- Carries a camera's one-blade shutter and gives the lens its 4.6 mm stop. Datum: lens axis, at the plane of four body posts behind; X right, Z up, seen from the front.
- Posts: 1.7 mm screws at (-12.7, +5) and (+13.3, -6.5); plain rests at (-12.7, -5) and (+13.3, +6.5).
- Blade: 0.4 mm steel, 2.12 mm pivot hole at (0, -8), 7.4 mm paddle on the axis when shut. It swings 50 degrees right and must be stopped at both ends. A weight sweeps at 11 to 16 mm radius from the pivot.
- Blade spring hooks at (-13.3, -8.8).
- Two flash contacts, each with two 1.3 mm holes: (11.8, 7.4), (11.8, 4.6); (12.5, 1.5), (12.5, -1.3).
- Behind, a moving skirt, 15.6 mm inside and 2.9 mm deep, comes within 0.45 mm; a 12.9 mm spring sits inside it. No light may leak there.
- A striker passes at Z -11.2.
- 200,000 a year.

Blade, stops, contacts and light seal all have to agree in position, so one black ABS moulding holds them: a plate 1.1 mm thick, 30.6 x 19.2 mm, ending 0.7 mm above the striker.

The stop narrows from 6.2 mm at the back to 4.6 mm at the front, so a thin edge limits the light. Round it an 8 mm land stands 0.8 mm high. The blade rubs on that, a pivot boss and a short strip, not on the whole plate.

Three posts hold a thin steel cover, leaving 0.65 mm for the 0.4 mm blade. One is the 2 mm pivot. The left one, 2.4 mm across, touches the paddle when shut and stays inside the weight's sweep. The right one catches the paddle when open.

Moulded studs take the cover and contacts and are staked over; a longer stud holds the spring. Behind, a collar 15.1 mm outside and 3.1 mm long runs inside the skirt and blocks light.

The part in OpenSCAD (millimetres):

```openscad
// Shutter base, drawn where it sits in the camera: the brief's datum is at X 70, Y 22.5, Z 17, and Y runs to the back.

$fn = 96;
eps = 0.01;

DRAFT = 0.6;
STUD = 1.2;
STUD_HEAD = [1.9, 0.45];
STUD_PITCH = 2.8;
AXIS_X = 70;
AXIS_Z = 17;
BASE_BACK = 22.5;
COLLAR = [13.1, 15.1, 3.1];
APERTURE = 4.6;
PIVOT = [AXIS_X, 9];
PADDLE = 3.7;
LAND = 20.6;
BASE_FACE = 21.4;
BASE_X = [54.8, 85.4];
SHUTTER_POSTS = [[65.1, 17], [77.3, 9.1], PIVOT];
BLADE_ANCHOR = [57.3, 8.3];
SHUTTER_SCREWS = [[57.3, 22], [83.3, 10.5]];
LEAF_T = 0.15;
LEAF_HOLES = [[1.3, 2.5], [1.3 + STUD_PITCH, 2.5]];
BLADE_ROOM = 0.65;
COVER_T = 0.4;

SYNC_LEAVES = [[79.3, 25.7], [79.95, 19.8]];

staked = true;

// X and Z as seen from the front, on the plane at y; heights run to the front.
module front_view(y) {
    translate([0, y, 0]) rotate([90, 0, 0]) children();
}

// Studs through a piece of thickness grip that lies on the plane at y; moulded straight, then staked to a head.
module studs(y, spots, grip, staked, d = STUD, head = STUD_HEAD) {
    length = grip + (staked ? eps : head[1] * pow(head[0] / d, 2));
    front_view(y)
        for (spot = spots) translate(spot) {
            translate([0, 0, -eps]) cylinder(d = d, h = length + eps);
            if (staked)
                translate([0, 0, grip]) cylinder(d = head[0], h = head[1]);
        }
}

module base_plate() {
    front_view(BASE_BACK)
        linear_extrude(BASE_BACK - BASE_FACE)
            offset(r = 1) offset(delta = -1)
                translate([BASE_X[0], 6.5])
                    square([BASE_X[1] - BASE_X[0], 25.7 - 6.5]);
}

// collar on the back
module collar() {
    lean = COLLAR[2] * tan(DRAFT);
    translate([AXIS_X, BASE_BACK, AXIS_Z]) rotate([-90, 0, 0])
        rotate_extrude()
            polygon([
                [COLLAR[0] / 2, -eps],
                [COLLAR[1] / 2, -eps],
                [COLLAR[1] / 2, 0],
                [COLLAR[1] / 2 - lean, COLLAR[2]],
                [COLLAR[0] / 2 + lean, COLLAR[2]],
                [COLLAR[0] / 2, 0]
            ]);
}

// lands on the front
module lands() {
    front_view(BASE_FACE + eps)
        linear_extrude(BASE_FACE - LAND + eps) {
            translate([AXIS_X, AXIS_Z]) circle(PADDLE + 0.3);
            translate([AXIS_X, 12.5]) square([78 - AXIS_X, 14 - 12.5]);
            translate(PIVOT) circle(2);
        }
}

module aperture() {
    depth = BASE_BACK - LAND;
    flare = eps * 0.8 / depth;
    front_view(BASE_BACK + eps)
        translate([AXIS_X, AXIS_Z])
            cylinder(r1 = (APERTURE + 1.6) / 2 + flare, r2 = APERTURE / 2 - flare, h = depth + 2 * eps);
}

module shutter_posts() {
    front_view(BASE_FACE + eps)
        for (post = SHUTTER_POSTS)
            translate(post)
                cylinder(d = post != PIVOT ? 2.4 : 2, h = BASE_FACE - LAND + BLADE_ROOM + eps);
}

module screw_holes() {
    front_view(BASE_BACK + eps)
        for (screw = SHUTTER_SCREWS)
            translate(screw) cylinder(d = 1.9, h = 1.1 + 2 * eps);
}

difference() {
    union() {
        base_plate();
        collar();
        lands();

        // shutter posts and their studs
        shutter_posts();
        studs(LAND - BLADE_ROOM, SHUTTER_POSTS, COVER_T, staked);
        studs(BASE_FACE, [[BLADE_ANCHOR[0] - STUD / 2, BLADE_ANCHOR[1] - 0.1]], 3, staked); // the blade spring hooks here

        // studs for the sync leaves
        for (leaf = SYNC_LEAVES)
            studs(BASE_FACE, [for (hole = LEAF_HOLES) [leaf[0] + hole[1], leaf[1] - hole[0]]], LEAF_T, staked);
    }
    aperture();
    screw_holes();
}
```
